A plastic cap closes the back of a motor against dust and water jets (IP55). The joint between cap and bracket needs a seal. Radii are from the shaft, angles from the centre of a flat.

- The cap's rim is an octagon, 168 mm across flats. Its hollow is 137 mm across flats, and at the top flat it reaches out to 79 mm from the shaft.
- On the bracket's face stands a round flange of 132 mm.
- Four metal bushes, 6 mm across, at radius 76.5, 45° and every 90° on, take the screws' force and hold the faces 1 mm apart.
- At 22.5° and every 90° on, the bracket has a screw recess, open to the outside, with an inner end of 9 mm radius about radius 85.
- The plastic rim is not perfectly flat and can't be pressed hard.
- The encoder under the cap stands at 94 °C at full load, and at 104 °C when the motor's thermostats open.
- 3,000 a year.

A moulded rim with four screws can't press a solid rubber sheet evenly, so the seal is closed-cell sponge. It is 1.5 mm thick and squeezed to the 1 mm that the bushes set, a third of its height, which takes up an uneven rim with little force. It must be silicone sponge, which keeps its spring at 104 °C; common neoprene sponge would slowly stay flat in that heat, and leak.

The outline is an octagon of 167 mm, 0.5 mm inside the cap's edge. The 134 mm opening clears the round flange by 1 mm and helps to place the gasket. Four 6.4 mm holes slip over the bushes.

The gasket is cut away at the four screw recesses, where it would have nothing beneath it. These are its narrowest places: about 3.5 mm of sponge is still squeezed between the recess and the cap's hollow, against 15 mm at most of the flats. All edges are plain cuts, so a steel-rule die makes the piece in one stroke.

CAD program (build123d, mm):

```python
"""Cap gasket."""

from build123d import *

CAP_GASKET_T = 1.5
BODY_R = 3
TIE_R, TIE_A = 85, 22.5  # the bracket's four screws, in every second corner
REAR_NOTCH_R = 9
HOLDER_D = 132
CAP_RIM = 168
CAP_SCREW_R, CAP_SCREW_A = 76.5, 45
LIMITER_D = 6


def octagon(flats, radius=BODY_R):
    with BuildSketch(mode=Mode.PRIVATE) as sketch:
        RegularPolygon(flats / 2, 8, major_radius=False, rotation=22.5)
        fillet(sketch.vertices(), radius)
    return sketch.sketch


def screw_notches():
    """The notches in which the heads of the rear screws lie."""
    with BuildSketch(mode=Mode.PRIVATE) as sketch:
        with PolarLocations(TIE_R + REAR_NOTCH_R, 4, TIE_A):
            SlotCenterToCenter(2 * REAR_NOTCH_R, 2 * REAR_NOTCH_R)
    return sketch.sketch


with BuildPart() as part:
    with BuildSketch():
        add(octagon(CAP_RIM - 1))
        add(screw_notches(), mode=Mode.SUBTRACT)
        Circle(HOLDER_D / 2 + 1, mode=Mode.SUBTRACT)
        with PolarLocations(CAP_SCREW_R, 4, CAP_SCREW_A):
            Circle(LIMITER_D / 2 + 0.2, mode=Mode.SUBTRACT)
    extrude(amount=CAP_GASKET_T)

result = part.part
```
